A motor crank lifts racks through this rod, which pushes a lever with up to 7.7 kN; the two pins are 140 mm apart. The lever's pin runs in a lined bush 19 mm outside and 12 mm long, and the crank's in a spherical plain bearing 30 mm outside and 10 mm wide, both pressed in. If the crank overruns to its dead centre, a 23 mm retaining clip in the rod's own plane comes to stand halfway along, its centre 15 mm below the line between the pins, and must not be touched. Build 800 a year.

The clip decides the shape. A straight bar 18 mm wide needs 9 + 11.5 = 20.5 mm from its middle line to the clip's centre, and only 15 mm is there. I arch the bar upward by 8 mm, which leaves about 2.5 mm of air at the dead centre.

The arch costs bending stress. In an 18 × 12 mm section the thrust gives 36 MPa, and its 8 mm offset adds 7,700 × 8/648 = 95 MPa. The total of about 130 MPa suits S355. The arched outline costs nothing extra when it is laser-cut from 12 mm plate.

The lever eye has a 16 mm radius round its 19 mm bore. The crank eye has 22 mm, for 7 mm of wall round the spherical bearing. That seat is bored 11 mm deep and ends on a 1 mm shoulder with a 27.5 mm hole, so the bearing stops in the middle of the plate's thickness.

The model, in FreeCAD:

```python
"""Connecting rod."""

import math

import FreeCAD as App
import Part
from FreeCAD import Vector

BAR_T = 12
BAR_W = 18
EYE_R = 16
ROD_L = 140
BIG_END_R = 22
ROD_BOW = 8  # the connecting rod arches over the clip of the lever's link pin, up to the crank's dead centre
BALL_W = 10
BALL_SEAT = 29.97
BALL_SHOULDER = 27.5
LINK_BUSH_D = 19
FILLET_R = 16


def hole(x, d, depth):
    """A hole that goes depth below the top."""
    return Part.makeCylinder(d / 2, depth, Vector(x, 0, BAR_T - depth))


def lead_in(x, d, size=0.5):
    return Part.makeCone(d / 2, d / 2 + size, size, Vector(x, 0, BAR_T - size))


def bar_outline(length, end, bow):
    radius = ((length / 2) ** 2 + bow ** 2) / (2 * bow)
    centre = Vector(length / 2, bow - radius, 0)
    half_angle = math.asin(length / 2 / radius)

    def fillet(x, eye_r, side):
        """Fillet from an eye to the bar's upper (side=1) or lower (side=-1) edge."""
        eye = Vector(x, 0, 0)
        to_eye = eye_r + FILLET_R
        to_centre = radius + side * (BAR_W / 2 + FILLET_R)
        angle = half_angle - math.acos(
            (radius ** 2 + to_centre ** 2 - to_eye ** 2) / (2 * radius * to_centre)
        )
        if x < length / 2:
            angle = -angle
        direction = Vector(math.sin(angle), math.cos(angle), 0)
        middle = centre + direction * to_centre
        on_eye = eye + (middle - eye) * (eye_r / to_eye)
        on_bar = centre + direction * (radius + side * BAR_W / 2)
        bisector = (on_eye - middle) + (on_bar - middle)
        bisector.normalize()
        return on_eye, middle + bisector * FILLET_R, on_bar

    eye_top = fillet(0, EYE_R, 1)
    eye_bottom = fillet(0, EYE_R, -1)
    end_top = fillet(length, end, 1)
    end_bottom = fillet(length, end, -1)
    arcs = [
        (eye_bottom[0], Vector(-EYE_R, 0, 0), eye_top[0]),
        eye_top,
        (eye_top[2], Vector(length / 2, bow + BAR_W / 2, 0), end_top[2]),
        end_top[::-1],
        (end_top[0], Vector(length + end, 0, 0), end_bottom[0]),
        end_bottom,
        (end_bottom[2], Vector(length / 2, bow - BAR_W / 2, 0), eye_bottom[2]),
        eye_bottom[::-1],
    ]
    return Part.Face(Part.Wire([Part.Arc(*points).toShape() for points in arcs]))


plate = bar_outline(ROD_L, BIG_END_R, ROD_BOW).extrude(Vector(0, 0, BAR_T))
for tool in (
    hole(0, LINK_BUSH_D, BAR_T),
    lead_in(0, LINK_BUSH_D),
    hole(ROD_L, BALL_SHOULDER, BAR_T),
    hole(ROD_L, BALL_SEAT, (BAR_T + BALL_W) / 2),
    lead_in(ROD_L, BALL_SEAT),
):
    plate = plate.cut(tool)

result = plate
Part.show(result)
```
